Needed: the bottom of a sealed electrical cabinet across the end of an outdoor vehicle, 60 a year. Stones and spray hit it from below. The cabinet must reach IP65.

Positions are from the vehicle's centreline and the outer face of its end wall.

- The end wall is 8 mm thick. Its inner face turns back at 45° from 1,124 mm out, with a 10 mm inside bend. Each wing's square-cut end reaches 126 mm back.
- Behind the wings, side skirts close the cabinet at 1,247 mm.
- The rear wall, 12 mm thick, stands on the floor with its back at 530 mm.
- Two floor-tag readers of 0.42 kg hang below, 283 and 766 mm to one side and 32 mm back. Each has two M4 screws 116 mm apart and a lead between them.
- A drain and breather plug, M12 stem, goes 1,100 mm to each side, 440 mm back.

The loads are small, so sealing and fit decide the shape. A flat 4 mm sheet of S235 welds easily to the walls, and gives the readers' M4 screws a thread as long as their diameter, without nuts inside the cabinet.

The sheet is 2,494 mm wide and runs from the end wall's inner face to 530 mm, so the rear wall stands on it and can be welded along its foot. At the 45° wings the edge keeps about 0.7 mm off the wall, and the front corners are rounded to 8 mm. A tight copy of the wall would jam on the bend before the sheet is home. Behind each wing the outline steps out to full width. The step slopes at 45° along the wing's cut end, from 1,241.3 mm out and 126.7 mm back to 1,247 mm out and 121 mm back, which leaves 0.7 mm for the weld to close. A step straight across, 0.5 mm clear of the end's inner edge, would open to 6 mm at the skirt: a hole into the cabinet on each side.

Each reader gets a 16 mm hole for its lead, covered by the reader's own body. A bare cover does not keep a jet out, so the reader and its screws are bedded in sealant. The plugs have 12.5 mm holes. One laser run cuts everything; only the M4 holes are tapped afterwards.

The model, in CadQuery:

```python
"""End floor."""

from math import radians, sin, tan
import cadquery as cq

WIDTH = 2500
SKIRT_T = 3
WALL_T = 8
FLOOR_T = 4
HALF = WIDTH / 2 - SKIRT_T
CORNER = 120
BOGIE_Y = 1075
WELL = 545
WELL_FRONT = BOGIE_Y - WELL
BREATHERS = [(-1100, 440), (1100, 440)]
STEM_HOLE = 12.5
FLOOR_SENSORS, FLOOR_SENSOR_Y, FLOOR_SENSOR_SCREWS = (283, 766), 32, [(-58, 0), (58, 0)]


def moved(points, by):
    return [(u + by[0], v + by[1]) for u, v in points]


inset, notch = WALL_T * tan(radians(22.5)) + 1, WALL_T * sin(radians(45))
# The step slopes along the wing's cut end; 1 further back leaves 0.7 square to it
side = [(HALF - CORNER - inset, WALL_T), (HALF - notch, CORNER + notch + 1), (HALF, CORNER + 1), (HALF, WELL_FRONT)]
sensors = [(x, FLOOR_SENSOR_Y) for x in FLOOR_SENSORS]
screws = [p for sensor in sensors for p in moved(FLOOR_SENSOR_SCREWS, sensor)]

floor = (
    cq.Workplane("XY")
    .polyline(side + [(-x, y) for x, y in side[::-1]])
    .close()
    .extrude(FLOOR_T)
    .edges("|Z")
    .edges("<Y")
    .fillet(8)
    .faces(">Z")
    .workplane(origin=(0, 0, FLOOR_T))
    .pushPoints(screws)
    .hole(4)
    .pushPoints(sensors)
    .hole(16)
    .pushPoints(BREATHERS)
    .hole(STEM_HOLE)
)

result = floor
```
